The deck is the body of a small wooden toy car that looks like a swept-wing aircraft. Everything mounts on it. Keep it within 220 × 150 mm. Datum: x from the middle line, y forward.

- Drive unit: stands on top, held at (−20.5, 69.9), (−14.9, 40.0) and (20.3, 43.7) by 2.2 mm screws from below. Its turret, 33 mm across its corners, goes in from above, then works underneath at (4, 58).
- Rear wheels: 25 mm across, between 26 and 31.5 mm from the middle line, axle at y −14.5, 5 mm below the deck.
- Axle brackets: tabs 10.2 × 2.5 mm, lengthwise, at (±18.75, −14.5).
- Fins: the same tabs at (±39.25, 15.5) and (±39.25, 40.5).

A hand may press with 30 N between the turret and the rear axle. A child pushes the tabs in without glue. We need 30,000 a year, and the wood should show.

Plywood, 2.5 mm thick, is as deep as the tabs are thick and stays flat. It is laser cut, because the slots need square ends that a router can't leave.

The outline is a 140 mm square on its corner, with wings 52 mm wide. Rounded tips bring the span to 195 mm and the length to 132. The tail is 49 mm wide, with a notch beside it for each wheel: 1.5 mm clear inside and 3.3 outside.

Just ahead of the notches, 30 N gives 23.6 N on the rear axle, 15.5 mm away. Over 49 × 2.5²/6 = 51 mm³ that is 7 MPa, which plywood carries easily.

The slots are 10 mm long, so the 10.2 mm tabs crush in and hold. The turret's hole is 34 mm across and lies on the middle line; the unit moves 4 mm right once it is through. Screw holes are 2.6 mm. A window in each wing leaves an 8 mm rim and saves about 5 g in all.

The model, in OpenSCAD:

```openscad
// Deck.

$fn = 96;

PLY = 2.5;
SQUARE = 140;
HALF_SPAN = SQUARE / sqrt(2);
WING_W = 52;
TIP_R = 4;
TRAILING_R = 5;
TAIL_R = 2;
WINDOW_R = 1;
WINDOW_RIM = 8;
WINDOW_X = 45.5;
TAIL_W = 49;
TAIL_Y = -24.3;
NOTCH_W = 10.3;
NOTCH_Y = 1;
HOLE_D = 34;
HOLE_Y = 58;
SLOT_L = 10;
FIN_X = 39.25;
FIN_TABS = [15.5, 40.5];
BRACKET_X = 18.75;
REAR_Y = -14.5;
// right of the middle, so that the motor clears the left fin
UNIT_X = 4;
UNIT_Y = HOLE_Y;
UNIT_ANGLE = 38;
POST_FRONT = [-12, 24.5];
POST_REAR = [-26, -2.5];
EAR = [4, -21.3];
FEET = [POST_FRONT, POST_REAR, EAR];
DECK_CLEAR_D = 2.6;
eps = 0.01;

step = WING_W / sqrt(2);
rim = WINDOW_RIM * sqrt(2);
trailing = HALF_SPAN - 2 * step;  // x + y along the right wing's trailing edge
root = TAIL_W / 2 + NOTCH_W;

// Arc that rounds a square corner at p, which points in the direction a
function corner(p, r, a) = [
    for (t = [-45 : 360 / $fn : 45])
        p + r * [cos(a + t) - sqrt(2) * cos(a), sin(a + t) - sqrt(2) * sin(a)]
];

module outline() {
    right = [
        each corner([TAIL_W / 2, TAIL_Y], TAIL_R, -45),
        [TAIL_W / 2, NOTCH_Y],
        [root, NOTCH_Y],
        [root, trailing - root],
        each corner([HALF_SPAN - step, -step], TRAILING_R, -90),
        each corner([HALF_SPAN, 0], TIP_R, 0)
    ];
    polygon([
        each right,
        each corner([0, HALF_SPAN], TIP_R, 90),
        for (i = [len(right) - 1 : -1 : 0]) [-right[i][0], right[i][1]]
    ]);
}

module window() {
    offset(r = WINDOW_R) offset(delta = -WINDOW_R)
        polygon([
            [WINDOW_X, trailing + rim - WINDOW_X],
            [HALF_SPAN - step, rim - step],
            [HALF_SPAN - rim, 0],
            [WINDOW_X, HALF_SPAN - rim - WINDOW_X]
        ]);
}

module slots() {
    for (p = [[BRACKET_X, REAR_Y], for (y = FIN_TABS) [FIN_X, y]])
        translate(p) square([PLY, SLOT_L], center = true);
}

module plan() {
    difference() {
        outline();
        for (side = [0, 1])
            mirror([side, 0, 0]) {
                window();
                slots();
            }
        translate([0, HOLE_Y]) circle(d = HOLE_D);
        translate([UNIT_X, UNIT_Y]) rotate(UNIT_ANGLE)
            for (p = FEET)
                translate(p) circle(d = DECK_CLEAR_D);
    }
}

linear_extrude(height = PLY) plan();
```
